Each of the three blades of a robotic mower swings freely on one of these, so that it folds back when it hits a stone. The blade is 0.8 mm thick with a 6.3 mm hole and hangs under a disc that turns at 2,500 rpm; the pivot is 62 mm from the disc's axis, and the blade weighs about 3.2 g with its centre of mass at 73 mm. In the disc sits a threaded M4 brass insert, flush with the underside and 9 mm deep. Owners change blades from below with a simple tool, in wet grass and sap. The need is 180,000 a year.

The blade must turn while the screw stays tight, so a shoulder takes the clamping. It is 6 mm across and 1.4 mm long: the blade has 0.3 mm of play on it and 0.6 mm along it, enough not to jam with sap. The 9 mm head overlaps the hole by 1.35 mm all round and has a 3 mm hex socket.

At 262 rad/s the blade pulls with 0.0032 × 0.073 × 262² = 16 N. The weakest section is the 2.9 mm relief under the shoulder. Even if the clamping were lost, 16 N at 2.5 mm would bend it with only 17 MPa, which leaves a wide margin for stones.

The relief lets the shoulder seat flat on the brass. Below it, about 4 mm of M4 thread engages. So short a screw could shake loose, so a thread lock that a hex key can undo holds it in the insert; each change of blades needs new screws with lock on them, or fresh lock. Stainless 304 resists the wet and heads well; at this number, heading and thread rolling waste almost no metal. Only the relief has to be turned, as a heading die can't form a neck between two thicker parts.

The part in CadQuery (millimetres):

```python
"""Blade screw, drawn head up; in the mower its head points down."""

import math
import cadquery as cq

BLADE_SCREW = [(0, -6), (1.6, -6), (2, -5.6), (2, -1.5), (1.45, -1.5), (1.45, 0), (3, 0), (3, 1.4), (4.5, 1.4), (4.5, 3.4), (4, 3.9), (0, 3.9)]  # shoulder on z = 0, relief and M4 thread below

socket = (
    cq.Workplane("XY", origin=(0, 0, BLADE_SCREW[-1][1]))
    .polygon(6, 2 * 1.5 / math.cos(math.pi / 6))
    .extrude(-2)
)

screw = (
    cq.Workplane("XZ")
    .polyline(BLADE_SCREW)
    .close()
    .revolve(360, (0, 0), (0, 1))
    .cut(socket)
)

result = screw
```
